A drone's power capacitor, 12.5 mm in diameter, 20 mm long and 3.8 g, needs a holder that keeps it from shaking its wires loose, in flight and in crashes. It hangs between two posts 36 mm apart, under an upper deck. The capacitor lies fore and aft midway between them, its axis 7.7 mm below the deck's underside, from 9 mm ahead of the posts' line to 11 mm behind it. The posts are 5.5 mm thick over their top 5 mm and 4.4 mm further down. Battery leads pass on both sides of the capacitor, 7 to 12 mm from the centre line and more than 11 mm below the deck. It must go on without tools, 5,000 times a year.

A soft material can grip both the posts and the capacitor by stretching, and it damps shaking, so the holder is moulded in TPU as one piece. The sleeve bores are 5.3 mm and the ring's bore 12.3 mm, each 0.2 mm under what it holds. The sleeves grip the thick tops of the posts, and the deck above keeps the holder from working upward.

The ring is 7 mm long, with 1.4 mm of wall below. It sits behind the posts' line, round the capacitor's rear half, so the wired end stays free. Above, it is filled out square to the deck, which gives the mould a flat parting face.

A bridge joins ring and sleeves. It is 10.5 mm deep, so the battery leads pass under it. The sleeves run down 18 mm and have three shallow grooves. Outer walls taper by 1 degree from the top face, so that the part leaves the mould.

The model, in build123d:

```python
"""Capacitor holder: grooved sleeves on the two posts, and a bridge with a ring.

Drawn where it stands in the drone: z = 0 is the floor, 45 below the upper deck's underside;
x = 0 is the centre line; y = 0 lies 38 ahead of the posts' line, and +y points aft.
"""

from build123d import *

FOOT_H = 2
BRACE_T = 3
ARM_T = 7
MIDDLE_T = 3
STANDOFF_L = 30
STANDOFF_D = 5.5
Z_ARM = FOOT_H + BRACE_T
Z_MIDDLE = Z_ARM + ARM_T
Z_DECK = Z_MIDDLE + MIDDLE_T
Z_TOP = Z_DECK + STANDOFF_L
ROOT_POST = (18, 38)
DRAFT = 1
CAPACITOR_D = 12.5
CAPACITOR_Z = 37.3
HOLDER_D, GRIP, SADDLE_H, SADDLE_Y, SADDLE_WALL, BRIDGE_H = 9.4, 0.1, 18, (41, 48), 1.3, 10.5
SLEEVE_GROOVES, GROOVE_PITCH, GROOVE_R, GROOVE_DEPTH = 3, 3, 1, 0.25


def both(x, y):
    return [(-x, y), (x, y)]


def mirrored(half):
    """The whole of an outline that is symmetric about x = 0."""
    return half + [(-x, *rest) for x, *rest in reversed(half) if x]


def rounded(points, radius):
    """A polygon with all its corners rounded; a point's third number is a radius of its own."""
    area = sum(a[0] * b[1] - a[1] * b[0] for a, b in zip(points, points[1:] + points[:1]))
    points = points if area > 0 else points[::-1]
    with BuildSketch() as sketch:
        with BuildLine():
            FilletPolyline(*[p[:2] for p in points], radius=[(*p, radius)[2] for p in points], close=True)
        make_face()
    return sketch.sketch


x, y = ROOT_POST
front, back = SADDLE_Y
with BuildPart() as holder:
    with BuildSketch(Plane.XY.offset(Z_TOP)):
        with Locations((0, (front + back) / 2 - 0.3)):
            Rectangle(2 * CAPACITOR_D, back - front)
    extrude(amount=-SADDLE_H, taper=DRAFT)
    with BuildSketch(Plane.XZ):
        with Locations((0, CAPACITOR_Z)):
            Circle(CAPACITOR_D / 2 + SADDLE_WALL)
    extrude(amount=-2 * back, mode=Mode.INTERSECT)
    with BuildSketch(Plane.XY.offset(Z_TOP)):
        with Locations(*both(x, y)):
            Circle(HOLDER_D / 2 - 0.3)
    extrude(amount=-SADDLE_H, taper=DRAFT)
    with Locations(*[(px, py, Z_TOP - SADDLE_H + k * GROOVE_PITCH) for px, py in both(x, y) for k in range(1, SLEEVE_GROOVES + 1)]):
        Torus(HOLDER_D / 2 - 0.5 - GROOVE_DEPTH + GROOVE_R, GROOVE_R, mode=Mode.SUBTRACT)
    with BuildSketch(Plane.XY.offset(Z_TOP)):
        add(rounded(mirrored([(x - 3.5, back - 4), (x - 2.5, y), (x + 1, y), (x, back)]), 1))
    extrude(amount=-BRIDGE_H, taper=DRAFT)
    with BuildSketch(Plane.XY.offset(Z_TOP)):
        with Locations((0, (front + back) / 2 - 0.3)):
            Rectangle(CAPACITOR_D + 2 * SADDLE_WALL, back - front)
    extrude(amount=CAPACITOR_Z - Z_TOP, taper=DRAFT)
    with BuildSketch(Plane.XZ):
        with Locations((0, CAPACITOR_Z)):
            Circle(CAPACITOR_D / 2 - GRIP)
    extrude(amount=-2 * back, mode=Mode.SUBTRACT)
    with Locations(*both(x, y)):
        Hole(STANDOFF_D / 2 - GRIP, 2 * Z_TOP)

result = holder.part
```
